Between the crank and a finger carriage of a robot gripper runs a link, two to each arm and 200 a year. Its pivots are 23.5 mm apart; at both it turns on a brass sleeve 4.5 mm across and 3.3 mm long, with no oil and in a dry room. If one finger alone is blocked near the shut position, the link carries 210 N.

Acetal slides on brass without oil, so the link needs no lining and can be laser-cut from 3 mm sheet. That leaves 0.3 mm of end play on the sleeves. The eyes are 4.7 mm, for 0.1 mm of play a side.

The link is a crescent 10 mm wide, bowed by 4 mm. The bow costs strength, since the pull now also bends the middle: 210 / 30 + 210 × 4 / 50 = 24 MPa, and somewhat more along the inner edge. Acetal bears that for the short time that a finger is blocked.

At the eyes the load is milder. The sleeve presses with 210 / (4.5 × 3) = 16 MPa, and 2.65 mm of material stands on each side of the hole.

The part in CadQuery (millimetres):

```python
"""Gripper link. Bowed, to pass round the crank's middle when the fingers shut."""

import math

import cadquery as cq

ROD_L, ROD_T, ROD_W, ROD_BOW = 23.5, 3, 10, 4
BUSH_D = 4.5

# radius of the bowed centre line, and the half width resolved at its ends
bow_r = ((ROD_L / 2) ** 2 + ROD_BOW**2) / (2 * ROD_BOW)
bow_angle = math.asin(ROD_L / 2 / bow_r)
dx = ROD_W / 2 * math.sin(bow_angle)
dy = ROD_W / 2 * math.cos(bow_angle)

link = (
    cq.Workplane("XY")
    .moveTo(-dx, -dy)
    .threePointArc((ROD_L / 2, -ROD_BOW - ROD_W / 2), (ROD_L + dx, -dy))
    .threePointArc((ROD_L + dy, dx), (ROD_L - dx, dy))
    .threePointArc((ROD_L / 2, -ROD_BOW + ROD_W / 2), (dx, dy))
    .threePointArc((-dy, dx), (-dx, -dy))
    .close()
    .pushPoints([(0, 0), (ROD_L, 0)])
    .circle(BUSH_D / 2 + 0.1)
    .extrude(ROD_T)
)

result = link
```
